A kettle's lid needs a true, upright seat above a thin copper shoulder. The shoulder's opening is 126.5 mm across at its narrowest; its wall is 1.2 mm thick and falls away outward at 16°. The seat's rim must stand 19 mm above the opening's upper edge. A lid skirt of 122.4 mm outside diameter hangs 18.5 mm down inside it and should have 0.3 to 0.8 mm of play, while the lid's 0.3 kg rests on the rim. The joint with the shoulder sees boiling drinking water and must be tight and lead-free, and the seat must not pull out even if the solder fails. A coppersmith's workshop makes 1,000 a year.

Skirt and opening leave a band between 122.4 and 126.5 mm for the wall. A 1.5 mm copper ring of 126 mm outside diameter fits it: the bore is 123 mm, which gives the skirt 0.6 mm of play, and the ring drops through the opening with about 0.3 mm all round.

It is rolled from strip, butt welded and trued on a plug, which sets the bore directly. After fitting, the foot is turned out under the shoulder at the same 16° slope, 4.5 mm from the corner, with a 0.8 mm radius on the inside of the bend. The ring then cannot be pulled up through the opening. Against a push from above only the lead-free solder holds it, and the lap gives that a long, even seam with a 0.1 mm gap. The inside is tinned with the rest of the kettle.

The part in CadQuery (millimetres):

```python
"""Neck ring. z = 0 is the rim; the foot lies along the underside of the shoulder."""

from math import acos, atan2, cos, degrees, radians, sin, sqrt, tan
import cadquery as cq

SHEET = 1  # spout, collar and lid
SOLDER_GAP = 0.1
WALL = 1.2
BELLY_R, BELLY_Z = 100, 68
CREASE_Z = 113
CREASE_R = sqrt(BELLY_R**2 - (CREASE_Z - BELLY_Z) ** 2)
NECK_R, NECK_T = 63, 1.5
SHOULDER_R, SHOULDER_Z = NECK_R + 0.6, 120.5  # edge of the opening, which the neck ring passes freely
LAP, LAP_FILLET = 4.5, 0.8  # the neck's foot and the spout's root are turned out behind the wall
LID_Z = 136
LID_R = 68
STEP_R, STEP_Z = 47, 12.5
BRIM_ARC = 50
HEM_R = 1.5 * SHEET


def way(angle):
    return cq.Vector(cos(radians(angle)), sin(radians(angle)))


def brim_centre():
    hem, step = cq.Vector(LID_R - HEM_R, HEM_R), cq.Vector(STEP_R, STEP_Z)
    apart, inner = step - hem, BRIM_ARC - HEM_R
    spread = acos((apart.Length**2 + inner**2 - BRIM_ARC**2) / (2 * apart.Length * inner))
    return hem + way(degrees(atan2(apart.y, apart.x) + spread)) * inner


def on_brim(r, inset=0):
    """The point (r, z) that lies so far under the outside of the lid's brim."""
    centre = brim_centre()
    return cq.Vector(r, centre.y + sqrt((BRIM_ARC - inset) ** 2 - (r - centre.x) ** 2))


RIM_Z = LID_Z + on_brim(NECK_R, 2 * SHEET).y  # the neck reaches up under the lid's brim

slope = atan2(SHOULDER_Z - CREASE_Z, CREASE_R - SHOULDER_R)
knee = cq.Vector(NECK_R, SHOULDER_Z + (SHOULDER_R - NECK_R) * tan(slope) - (WALL + SOLDER_GAP) / cos(slope) - RIM_Z)
toe = knee + way(-degrees(slope)) * LAP

# the bend at the knee, from the upright wall to the foot
down = 270 - degrees(slope)  # square to the foot
middle = (180 + down) / 2
bend = knee + cq.Vector(LAP_FILLET, LAP_FILLET * tan(radians(down - 180) / 2))
bend_r = LAP_FILLET + NECK_T

toe_under = toe + way(down) * NECK_T
heel_under = bend + way(down) * bend_r

neck = (
    cq.Workplane("YZ")
    .moveTo(NECK_R, 0)
    .lineTo(NECK_R, bend.y)
    .threePointArc(bend + way(middle) * LAP_FILLET, bend + way(down) * LAP_FILLET)
    .lineTo(toe.x, toe.y)
    .lineTo(toe_under.x, toe_under.y)
    .lineTo(heel_under.x, heel_under.y)
    .threePointArc(bend + way(middle) * bend_r, (NECK_R - NECK_T, bend.y))
    .lineTo(NECK_R - NECK_T, 0)
    .close()
    .revolve(360, (0, 0, 0), (0, 1, 0))
)

result = neck
```
